The second stage of a planetary gearbox needs its sun, driven by the first stage's carrier. Positions are measured from the carrier's rear face.
- Carrier: 4.7 mm thick, with a toothed socket right through it. The socket has 24 grooves of module 0.7, 20° form, between 16 and 17.2 mm diameter, and is entered from the front.
- A loose disc 0.5 mm thick, with an 18.5 mm bore, lies on the carrier's front face.
- Three planets of 24 teeth, module 0.7, on a 33.6 mm circle, from 5.4 to 15.4 mm. The fixed ring has 72 teeth and the ratio is 4.
- A hardened 5 mm pin at 15.4 mm stops the sun endwise; 0.2 mm of play is wanted.
- Another shaft ends 0.7 mm behind the carrier's rear face.
- 17.5 Nm at peak, up to 1,200 rpm, in either direction, in grease; 1,500 a year.

A ratio of 4 in a 72-tooth ring gives 24 teeth, the same number as the socket. Gear and spline can therefore be hobbed in one pass over the whole 15.2 mm length, and they line up by themselves.

Over the first 4.7 mm the tips are ground down from 18.2 to 17.23 mm, tight in the socket's 17.2 mm. The full-height teeth beyond form a shoulder that stops on the carrier's face.

Each planet takes 17.5 / 3 / 0.0084 = 694 N. Over the 9.8 mm in mesh that is about 300 MPa at the roots, so the steel is 16MnCr5, case-hardened, with polished flanks.

The front end is ground flat, because it rubs on the stop pin. It ends 0.2 mm short of the pin, which is the play asked for.

CAD program (CadQuery, mm):

```python
"""Second sun."""

from math import acos, cos, pi, radians, sin, tan
import cadquery as cq

FRAME = 60
EDGE = 0.3
PRESS = 0.03  # interference of ground seats
MODULE, PRESSURE_ANGLE, THINNING = 0.7, 20, 0.02
SUN_TEETH, WIDTH = 24, 10
DISC = 0.5
CARRIER = 4.7
SPLINE_D = 17.2
SECOND_SUN = CARRIER + DISC + WIDTH


def polar(radius, angle):
    return radius * cos(angle), radius * sin(angle)


def round_piece(corners):
    """A round piece, from the (diameter, z) corners of its half section."""
    return cq.Workplane("XZ").polyline([(d / 2, z) for d, z in corners]).close().revolve(360, (0, 0), (0, 1))


def groove(diameter, start, width):
    return cq.Workplane("XY", origin=(0, 0, start)).circle(FRAME / 2).circle(diameter / 2).extrude(width)


def tip_d(teeth):
    return MODULE * (teeth + 2)


def half_tooth(radius, teeth, module, thinning):
    """Half the angle that an involute tooth takes at this radius."""
    pitch_r, pressure = module * teeth / 2, radians(PRESSURE_ANGLE)
    roll = acos(min(1, pitch_r * cos(pressure) / radius))
    return (pi * module / 2 - thinning) / (2 * pitch_r) + tan(pressure) - pressure - tan(roll) + roll


def flank(teeth, inner_d, outer_d, thinning):
    """(radius, half angle) along one flank, outward."""
    radii = [(inner_d + (outer_d - inner_d) * share) / 2 for share in (0, 0.15, 0.4, 0.7, 1)]
    return [(r, half_tooth(r, teeth, MODULE, thinning)) for r in radii]


def toothed_outline(teeth, side, root_d):
    """Teeth with this flank, the first on +x."""
    pitch = 2 * pi / teeth
    (foot_r, foot), top_r = side[0], side[-1][0]
    outline = cq.Workplane("XY").moveTo(*polar(foot_r, -foot))
    for k in range(teeth):
        up = [polar(r, k * pitch - half) for r, half in side]
        down = [polar(r, k * pitch + half) for r, half in reversed(side)]
        outline = (
            outline.spline(up[1:], includeCurrent=True)
            .threePointArc(polar(top_r, k * pitch), down[0])
            .spline(down[1:], includeCurrent=True)
            .threePointArc(polar(root_d / 2, (k + 0.5) * pitch), polar(foot_r, (k + 1) * pitch - foot))
        )
    return outline.close()


def spur_outline(teeth):
    base_d = MODULE * teeth * cos(radians(PRESSURE_ANGLE))
    return toothed_outline(teeth, flank(teeth, base_d, tip_d(teeth), THINNING), MODULE * (teeth - 2.5))


def tip_chamfer(diameter, z, way):
    """Takes the corner off the teeth at the face z, so that they slide into mesh; way points into the gear."""
    return round_piece([(diameter - 2 * EDGE, z), (diameter + 2 * EDGE, z), (diameter + 2 * EDGE, z + way * 2 * EDGE)])


def spur_gear(teeth, width):
    return (
        spur_outline(teeth)
        .extrude(width)
        .cut(tip_chamfer(tip_d(teeth), 0, 1))
        .cut(tip_chamfer(tip_d(teeth), width, -1))
    )


result = (
    spur_gear(SUN_TEETH, SECOND_SUN)
    .cut(groove(SPLINE_D + PRESS, 0, CARRIER))
    .cut(tip_chamfer(SPLINE_D + PRESS, 0, 1))
)
```
